Design the base of a grill cleaning robot: one each, 50,000 a year. Origin at the body's centre, z = 0 on the grate. All but the sensor repeats every 120°.
- Brush: axis along y at x 66.5, z 27. It sweeps a 26.9 mm radius from y −26 to −85, its 28 mm core runs on to −92, and it works downward and outward.
- Bearing housing: tube 24.9 mm at y −16, 24.4 mm at y 0; 32 mm flange on the brush side, screws 18.5 mm either side.
- Motor: 20 mm, y 15 to 57. A plate 28 x 1.5 mm before it passes on 0.22 N m. Clamp screws ±15.5 mm at y 21.5.
- Top shell: seam at z 27, radius 98.6; screws from below at (88.5, 12.5) and (58.5, 66).
- Board screw: radius 37, 60°, z 32.
- Floor pad: 1.8 mm thick, radius 46 to 82 from −2° to 54°, underside at z 5.7; screws at radius 66, 18° and 34°.
- Bumper: a strip 4.2 mm high, just under the seam; its 4 mm wide anchors drop into the skirt from above at 1.5°, 21.25° and 41°.
- Sensor: 6 mm, at (39, 6).

A wall strike puts 50 N sideways on the brush at y −91.5. Expect 120 °C below, grease and steam.

Heat from below and many fixed points in one piece lead to glass-filled nylon, PA6-GF30, injection moulded with a 3 mm floor, 1.5 mm where the pads are let in, and a 2.4 mm skirt.

Each brush turns in a tunnel of 27.6 mm radius, 0.7 mm clear of the bristles, and 0.4 mm at their inner end, where it necks in. It is open below and at its mouth, and drafted 1.5°.

The bearing housing needs two supports, so the tunnel's end wall is backed by a 3 mm bulkhead at y 1. The strike puts about 50 x 77.5 / 15 = 260 N on the bulkhead. Draft thins it to 2.7 mm at the axis, so that is 3.9 MPa over its 24.5 mm hole. Both holes are drilled in line after moulding, since moulded ones would carry draft and could lie askew.

Slots in two floor blocks hold the motor plate against turning. Saddles carry gearbox and can, and bosses take the clamp's screws. The shell screws run up through tubes from below, so no head shows on top.

The model, in build123d:

```python
"""Lower shell."""

import functools
import math
from build123d import *

ON_BASE = (Align.CENTER, Align.CENTER, Align.MIN)
THIRDS = (0, 120, 240)
AXIS_X, AXIS_Z = 66.5, 27
WALL, FLOOR_T = 2.4, 3
BODY_R, SEAM_Z, UNDER_Z = 98.6, 27, 6
FLOOR_Z = UNDER_Z + FLOOR_T
SKIRT_DRAFT, SKIRT_EDGE = 1, 1.2
LIP_T = 1.1
LIP_H = 2
LIP_ANGLES = (-5, 48)
ARCH_R, HOOD_T, ARCH_DRAFT = 27.6, 2, 1.5
ARCH_END_Y, ARCH_NECK_Y, ARCH_NECK = -15.3, -28.5, 2.2
MOUTH_EDGE = [(-15.5, UNDER_Z - 1), (-19.3, 27), (-29.5, 36.5)]
KNOBS = (1.5, 41)
STRIP_H = 4.2
ANCHORS = (KNOBS[0], sum(KNOBS) / 2, KNOBS[1])
ANCHOR_W = 4
HOUSING_HOLES = (25, 24.5)
FLANGE_D = 32
FLANGE_SCREWS = 18.5
BULKHEAD_Y, BULKHEAD_T, BULKHEAD_R, FLANGE_BOSS_W, FLANGE_BOSS_END = 1, 3, 15, 5.8, -6
MOTOR_Y = 15
GEARBOX_D = 20
CAN_D = 19.8
PLATE_W = 28
PLATE_T = 1.5
PLATE_SHOULDER = -3
CLAMP_X = 15.5
CLAMP_Y = 21.5
CLAMP_NIP = 0.3
SADDLES, RIB_T = ((CLAMP_Y, GEARBOX_D, 2.6), (50, CAN_D, 1.7)), 1.5
COMB_AT, COMB_Z = (36, 44), 36
BOSS_D, PILOT_D, CLEAR_D = 6.4, 2.4, 3.2
SHELL_SCREWS, TUBE_D, TUBE_Z, TUBE_SOCKET = ((88.5, 12.5), (58.5, 66)), 9.8, 35, 1.2
PAD_RADII = (46, 82)
PAD_ANGLES = (-2, 54)
PAD_CORNER = 9
PAD_SINK = 1.5
PAD_HOLES_R, PAD_HOLES, PAD_PEG_D, PAD_PEG_H, PAD_BOSS_Z = 66, (18, 34), 5.4, 0.8, 16.7
BOARD_Z = 32
BOARD_HOLES_R = 37
SENSOR_AT = (39, 6)
SENSOR_D = 6


def tan(angle):
    return math.tan(math.radians(angle))


def polar(radius, angle):
    return radius * math.cos(math.radians(angle)), radius * math.sin(math.radians(angle))


def skirt_r(z):
    return BODY_R + (z - SEAM_Z) * tan(SKIRT_DRAFT)


END_WALL_Y = ARCH_END_Y - (AXIS_Z - UNDER_Z) * tan(ARCH_DRAFT)


def turned(profile):
    """A profile of (radius, z) corners turned about z."""
    with BuildPart() as body:
        with BuildSketch(Plane.XZ):
            Polygon(*profile, align=None)
        revolve(axis=Axis.Z)
    return body.part


def pin(d, start, end, draft=0.5):
    """A boss or core pin along z: d across at its start, narrowing toward its end."""
    return turned([(0, start), (d / 2, start), (d / 2 - abs(end - start) * tan(draft), end), (0, end)])


def rib(length, width, start, end, draft=0.5, corner=0):
    """A block along z: length x width at its start, narrowing toward its end."""
    with BuildPart() as body:
        with BuildSketch(Plane.XY.offset(start)):
            RectangleRounded(length, width, corner) if corner else Rectangle(length, width)
        extrude(amount=end - start, taper=draft)
    return body.part


def thrice(body, first=0):
    """Three of a feature, one for each brush."""
    return [body.transformed(rotate=(0, 0, first + third)) for third in THIRDS]


def end_wall(grow):
    return Plane((0, ARCH_END_Y + grow, UNDER_Z), z_dir=(0, 1, tan(ARCH_DRAFT)))


@functools.cache
def arch(grow=0):
    """A brush's tunnel, open below and at its mouth; it necks in from the middle of the innermost tufts."""
    side = [(ARCH_R + grow, -2 * BODY_R), (ARCH_R + grow, ARCH_NECK_Y), (ARCH_R + grow - ARCH_NECK, ARCH_END_Y + 4)]
    with BuildPart() as body:
        with BuildSketch(Plane.XY.offset(AXIS_Z)):
            Polygon((AXIS_X, side[0][1]), *[(AXIS_X + r, y) for r, y in side], (AXIS_X, side[-1][1]), align=None)
        revolve(axis=Axis((AXIS_X, 0, AXIS_Z), (0, -1, 0)), revolution_arc=180)
        with BuildSketch(Plane.XY.offset(AXIS_Z)):
            Polygon(*[(AXIS_X + r, y) for r, y in side], *[(AXIS_X - r, y) for r, y in side[::-1]], align=None)
        with BuildSketch():
            flare = AXIS_Z * tan(ARCH_DRAFT)
            Polygon(*[(AXIS_X + r + flare, y) for r, y in side], *[(AXIS_X - r - flare, y) for r, y in side[::-1]], align=None)
        loft(ruled=True)
        split(bisect_by=end_wall(grow), keep=Keep.BOTTOM)
    return body.part


def skirt(inset, start, end):
    return turned([(0, start), (skirt_r(start) - inset, start), (skirt_r(end) - inset, end), (0, end)])


def pad_outline(grow=0):
    with BuildSketch() as outline:
        with BuildLine():
            inner, outer = [[polar(r, a) for a in (PAD_ANGLES[0], sum(PAD_ANGLES) / 2, PAD_ANGLES[1])] for r in PAD_RADII]
            ThreePointArc(*inner)
            ThreePointArc(*outer)
            Line(inner[0], outer[0])
            Line(inner[2], outer[2])
        make_face()
        fillet(outline.vertices(), PAD_CORNER)
        if grow:
            offset(amount=grow)
    return outline.sketch


def along_axis(d, start, end):
    """A round bar on a brush's axis, from one y to another."""
    with BuildPart() as bar:
        with BuildSketch(Plane.XZ.offset(-start)):
            with Locations((AXIS_X, AXIS_Z)):
                Circle(d / 2)
        extrude(amount=start - end)
    return bar.part


def upright(width, start, end):
    """A wall across a brush's axis, from one y to another, that stands on the floor and is round above the axis."""
    foot = FLOOR_Z - 0.5
    half = width / 2 + (AXIS_Z - foot) * tan(1)
    with BuildPart() as wall:
        with BuildSketch(Plane.XZ.offset(-start)):
            with BuildLine():
                ThreePointArc((-width / 2, AXIS_Z), (0, AXIS_Z + width / 2), (width / 2, AXIS_Z))
                Polyline((width / 2, AXIS_Z), (half, foot), (-half, foot), (-width / 2, AXIS_Z))
            make_face()
        extrude(amount=start - end)
        with Locations((0, (start + end) / 2)):
            add(rib(2 * width, end - start, foot, AXIS_Z + width), mode=Mode.INTERSECT)
    return wall.part


def housing_holes():
    """Diameter, place along the end wall and depth of the holes for a bearing housing and its screws."""
    reach = BULKHEAD_Y + BULKHEAD_T - END_WALL_Y
    return [(HOUSING_HOLES[1], AXIS_X, reach), (HOUSING_HOLES[0], AXIS_X, 5), *[(PILOT_D, AXIS_X + side * FLANGE_SCREWS, FLANGE_BOSS_END + 1 - END_WALL_Y) for side in (-1, 1)]]


@functools.cache
def underside_hollows():
    """What one third of the lower shell has hollowed from below: tunnel, mouth, pockets, screw tubes and pad recess."""
    with BuildPart() as hollow:
        add(arch())
        with BuildSketch(Plane.YZ.offset(AXIS_X + ARCH_R - 6)):
            Polygon(*MOUTH_EDGE, (-60, MOUTH_EDGE[-1][1] + 1), (-60, MOUTH_EDGE[0][1]), align=None)
        extrude(amount=20)
        with Locations(*[(AXIS_X + side * FLANGE_SCREWS, (ARCH_END_Y + FLANGE_BOSS_END) / 2) for side in (-1, 1)]):
            add(rib(FLANGE_BOSS_W - 2.2, FLANGE_BOSS_END - ARCH_END_Y - 3.6, UNDER_Z - 1, AXIS_Z - FLANGE_BOSS_W / 2, 1))
        with Locations(*SHELL_SCREWS):
            add(pin(TUBE_D - 2.8, UNDER_Z - 1, TUBE_Z - TUBE_SOCKET - 2))
        with Locations(polar(BOARD_HOLES_R, 60)):
            add(pin(4.2, UNDER_Z - 1, BOARD_Z - 10.5))
        with BuildSketch(Plane.XY.offset(UNDER_Z - 1)):
            add(pad_outline(0.2))
        extrude(amount=1 + PAD_SINK)
        with Locations(*[polar(PAD_HOLES_R, a) for a in PAD_HOLES]):
            add(pin(PAD_PEG_D + 0.25, UNDER_Z, UNDER_Z + PAD_SINK + PAD_PEG_H))
            add(pin(PILOT_D + 0.1, UNDER_Z, PAD_BOSS_Z - 0.8))
    return hollow.part


@functools.cache
def tub():
    """The lower shell's outer body: the skirt up to the seam, and the hoods that rise out of it."""
    with BuildPart() as body:
        Cylinder(2 * BODY_R, SEAM_Z, align=ON_BASE)
        add(thrice(arch(HOOD_T)))
        with BuildPart(mode=Mode.INTERSECT) as drum:
            add(skirt(0, UNDER_Z, AXIS_Z + ARCH_R + 5))
            fillet(drum.edges().sort_by(Axis.Z)[0], SKIRT_EDGE)
    return body.part


def drive_mounts():
    """What stands on one third of the floor: the box that carries the bearing housing, plate slots, saddles, bosses, tubes and the cable comb."""
    foot = FLOOR_Z - 0.5
    with BuildPart() as mounts:
        with Locations((AXIS_X, 0)):
            add(upright(FLANGE_D + 1, ARCH_END_Y + 0.5, ARCH_END_Y + HOOD_T + 1.2))
            add(upright(2 * BULKHEAD_R, BULKHEAD_Y - BULKHEAD_T / 2, BULKHEAD_Y + BULKHEAD_T / 2))
        with Locations((AXIS_X, BULKHEAD_Y)):
            add(rib(2 * FLANGE_SCREWS + 2.2, BULKHEAD_T - 0.6, foot, AXIS_Z - 1))
        for side in (-1, 1):
            with Locations((AXIS_X + side * FLANGE_SCREWS, 0)):
                add(upright(FLANGE_BOSS_W, ARCH_END_Y + 0.7, FLANGE_BOSS_END))
                with Locations((0, (FLANGE_BOSS_END - 1 + BULKHEAD_Y) / 2)):
                    add(rib(RIB_T + 0.4, BULKHEAD_Y - FLANGE_BOSS_END + 1, foot, AXIS_Z - 2))
            with Locations((AXIS_X + side * (PLATE_W / 2 - 0.6), MOTOR_Y - PLATE_T / 2)):
                add(rib(4.8, 5, foot, AXIS_Z + PLATE_SHOULDER - 1))
            with Locations((AXIS_X + side * CLAMP_X, CLAMP_Y)):
                add(pin(BOSS_D + 0.2, foot, AXIS_Z - CLAMP_NIP))
        with Locations((AXIS_X, MOTOR_Y - PLATE_T / 2)):
            add(rib(PLATE_W + 0.6, PLATE_T + 0.55, AXIS_Z + PLATE_SHOULDER, FLOOR_Z), mode=Mode.SUBTRACT)
        for y, d, thickness in SADDLES:
            with BuildPart():
                with Locations((AXIS_X, y)):
                    add(rib(d + 1.6, thickness, foot, AXIS_Z - 4))
                add(along_axis(d, y - 2, y + 2), mode=Mode.SUBTRACT)
        with Locations(*SHELL_SCREWS):
            add(pin(TUBE_D, foot, TUBE_Z))
        with Locations(*[polar(PAD_HOLES_R, a) for a in PAD_HOLES]):
            add(pin(BOSS_D + 1, foot, PAD_BOSS_Z))
        with Locations(polar(BOARD_HOLES_R, 60)):
            add(pin(BOSS_D + 0.8, foot, BOARD_Z))
        with Locations(Pos(*COMB_AT) * Rot(0, 0, -45)):
            add(rib(10, RIB_T + 0.3, foot, COMB_Z))
            add(rib(RIB_T + 0.2, 8, foot, COMB_Z - 8))
            add(rib(2, 4, COMB_Z + 1, COMB_Z - 7), mode=Mode.SUBTRACT)
    return mounts.part


def floor_holes():
    """The holes that one third of the lower shell has from above."""
    with BuildPart() as holes:
        with Locations((AXIS_X - CLAMP_X, CLAMP_Y), (AXIS_X + CLAMP_X, CLAMP_Y)):
            add(pin(PILOT_D + 0.1, AXIS_Z + 1, FLOOR_Z + 1, 0.25))
        with Locations(*SHELL_SCREWS):
            add(turned([(0, TUBE_Z + 1), (BOSS_D / 2 + 0.5, TUBE_Z + 1), (BOSS_D / 2 + 0.15, TUBE_Z - TUBE_SOCKET), (CLEAR_D / 2, TUBE_Z - TUBE_SOCKET),
                        (CLEAR_D / 2, TUBE_Z - TUBE_SOCKET - 2), (0, TUBE_Z - TUBE_SOCKET - 2)]))
        with Locations(polar(BOARD_HOLES_R, 60)):
            add(pin(PILOT_D + 0.1, BOARD_Z + 1, BOARD_Z - 8.8))
    return holes.part


def bumper_slots():
    with BuildPart() as slots:
        for angle in ANCHORS:
            with Locations(Rot(0, 0, angle) * Pos(BODY_R - 1, 0)):
                add(rib(6, ANCHOR_W + 0.3, SEAM_Z + LIP_H + 1, SEAM_Z - STRIP_H, 1))
    return slots.part


@functools.cache
def lower_moulding():
    with BuildPart() as shell:
        add(tub())
        # Lip of the seam, between the hoods
        with BuildSketch(Plane.XZ.rotated((0, 0, LIP_ANGLES[0]))):
            lip = BODY_R - WALL + LIP_T
            Polygon((lip - 3, SEAM_Z), (lip, SEAM_Z), (lip - 0.1, SEAM_Z + LIP_H), (lip - 3, SEAM_Z + LIP_H), align=None)
        add(thrice(revolve(axis=Axis.Z, revolution_arc=LIP_ANGLES[1] - LIP_ANGLES[0], mode=Mode.PRIVATE)))
        with BuildPart(mode=Mode.SUBTRACT):
            add(skirt(WALL, FLOOR_Z, SEAM_Z + LIP_H + 1))
            add(thrice(arch(HOOD_T)), mode=Mode.SUBTRACT)
            add(thrice(Pos(BODY_R - 3, ARCH_END_Y - 10) * rib(10, 20 + 2 * HOOD_T, FLOOR_Z - 1, SEAM_Z, ARCH_DRAFT)), mode=Mode.SUBTRACT)
        add(thrice(drive_mounts()))
        with Locations(SENSOR_AT):
            add(pin(SENSOR_D + 0.25, FLOOR_Z + 1, UNDER_Z), mode=Mode.SUBTRACT)
        for feature in (underside_hollows(), floor_holes(), bumper_slots()):
            add(thrice(feature), mode=Mode.SUBTRACT)
    return shell.part


@functools.cache
def make_lower_shell():
    with BuildPart() as shell:
        add(lower_moulding())
        # Holes for the bearing housings and their screws, drilled in line through end wall and bulkhead
        for d, x, depth in housing_holes():
            add(thrice(Pos(x - AXIS_X, 0) * along_axis(d, END_WALL_Y - 1, END_WALL_Y + depth)), mode=Mode.SUBTRACT)
    return shell.part


result = make_lower_shell()
```
